20,000 a year of the first reduction gear in a toy servo.

It turns on a fixed steel pin, 1.2 mm in diameter. Heights are from its underside.
- Driven by: a brass pinion, module 0.3, 8 teeth, profile shift +0.3, 5.25 mm away, at heights 0 to 1.4.
- Drives: an acetal wheel, module 0.3, 50 teeth, shift -0.3, 9 mm away, at heights 1.7 to 3.3.
- Pressure angle: 20 degrees.
- Room: a support ends at -0.1 and another gear begins at 3.6. The support has a groove, 0.4 deeper, at radius 2.4.
- Load: the motor stalls at 1.5 N mm and runs at up to 17,000 rpm.
- Greased, in a closed case; it should be quiet.

The two centre distances fix the teeth: 27 on the wheel (0.3 x 35 / 2 = 5.25) and 10 on the pinion (0.3 x 60 / 2 = 9). Both are moulded in one piece, so they cannot slip on each other.

Speed matters more than load here. The gear runs at about 5,000 rpm, while at stall its pinion carries only 1.5 x 27/8 / 1.5 = 3.4 N. Plain nylon is strong enough, runs quietly, and wears better against the acetal wheel than acetal on acetal.

The wheel is 1.4 wide, and the pinion continues to 3.5, past the whole face of the next wheel. The pinion's profile is shifted by +0.3. This reduces undercut on ten teeth and leaves 0.57 mm between tooth root and bore. The wheel is shifted by -0.3 to match its driver.

The bore is 1.32, for free running on the pin. The moulding gate sits in a 0.4 mm dimple at radius 2.4, over the groove.

CAD program (build123d, mm):

```python
"""First gear."""

import math
from build123d import *

X, Y, Z = Vector(1, 0, 0), Vector(0, 1, 0), Vector(0, 0, 1)
UP = (Align.CENTER, Align.CENTER, Align.MIN)
EDGE = 0.3  # usual lead-in on bores; this gear's takes BORE_LEAD
DRAFT = 0.6  # degrees
PRESSURE_ANGLE = 20
BACKLASH = 0.06  # off each tooth, in modules
SHIFT = 0.3  # on the pinions; the wheels take it back
ADDENDUM, DEDENDUM = 0.95, 1.2
PIN_RUN = 0.12
BORE_LEAD = 0.2  # chamfer on bores under 2 mm
DIMPLE = (1.4, 0.4)  # wide and deep: the gate's pip stays below the running face
GATE_R = {"first": 2.4, "second": 4, "wheel": 3.5, "hub": 5, "shaft": 3.2, "spindle": 2.2}
FINE, COARSE = 0.3, 0.4  # modules
SERVO_STAGES = [(FINE, 8, 27), (FINE, 10, 50), (COARSE, 10, 35), (COARSE, 10, 35)]  # module, pinion, wheel
SERVO_GEARS = [(27.6, 1.4, 3.5), (29.3, 1.6, 4.7), (31.2, 2.6, 6.6)]  # underside, width of the wheel, whole height
SERVO_PIN_D = 1.2


def facing(at, out):
    """The plane through a point that looks along an axis."""
    return Plane(at, x_dir=Y if abs(out.X) > 0.5 else X, z_dir=out)


def posts(points, d, z, mode=Mode.ADD, draft=DRAFT):
    """Adds posts or cuts holes: d across at z[0], and drafted toward z[1]."""
    high = abs(z[1] - z[0])
    with Locations(*[facing((x, y, z[0]), Z if z[1] > z[0] else -Z) for x, y, *_ in points]):
        if draft:
            Cone(d / 2, d / 2 - high * math.tan(math.radians(draft)), high, align=UP, mode=mode)
        else:
            Cylinder(d / 2, high, align=UP, mode=mode)


def bores(points, d, z):
    posts(points, d, z, Mode.SUBTRACT, 0)


def led_bores(points, d, z, lead=EDGE):
    """Cuts bores with a lead-in at their mouth z[0]."""
    bores(points, d, z)
    posts(points, d + 2 * lead, (z[0], z[0] + math.copysign(lead, z[1] - z[0])), Mode.SUBTRACT, 45)


def dimple(radius, z, way=1):
    """Cuts the recess for a pin gate into the face at the height z; way is up or down into the piece."""
    bores([(radius, 0)], DIMPLE[0], (z, z + way * DIMPLE[1]))


AXIS = [(0, 0)]


def teeth(module, count, shift, z):
    """Adds an involute gear between the heights z, with a tooth on +x."""
    alpha = math.radians(PRESSURE_ANGLE)
    pitch = module * count / 2
    base, tip, root = pitch * math.cos(alpha), pitch + module * (ADDENDUM + shift), pitch - module * (DEDENDUM - shift)
    involute = lambda a: math.tan(a) - a
    half = lambda r: (math.pi / 2 + 2 * shift * math.tan(alpha) - BACKLASH) / count + involute(alpha) - involute(math.acos(min(base / r, 1)))
    polar = lambda r, a: (r * math.cos(a), r * math.sin(a))
    step, middle = 2 * math.pi / count, (root + tip) / 2
    with BuildSketch(Plane.XY.offset(z[0])) as outline:
        with BuildLine():
            for k in range(count):
                a = k * step
                ThreePointArc(*[polar(r, a - half(r)) for r in (root, middle, tip)])
                Line(polar(tip, a - half(tip)), polar(tip, a + half(tip)))
                ThreePointArc(*[polar(r, a + half(r)) for r in (tip, middle, root)])
                Line(polar(root, a + half(root)), polar(root, a + step - half(root)))
        make_face()
    extrude(outline.sketch, z[1] - z[0])


def compound_gear(driven, driving, wide, high, pin, gate=GATE_R["wheel"]):
    """The wheel of one stage under the pinion of the next."""
    with BuildPart() as gear:
        teeth(driven[0], driven[2], -SHIFT, (0, wide))
        teeth(driving[0], driving[1], SHIFT, (wide, high))
        led_bores(AXIS, pin + PIN_RUN, (0, high), BORE_LEAD)
        dimple(gate, 0)
    return gear.part


result = compound_gear(*SERVO_STAGES[0:2], *SERVO_GEARS[0][1:], SERVO_PIN_D, GATE_R['first'])
```
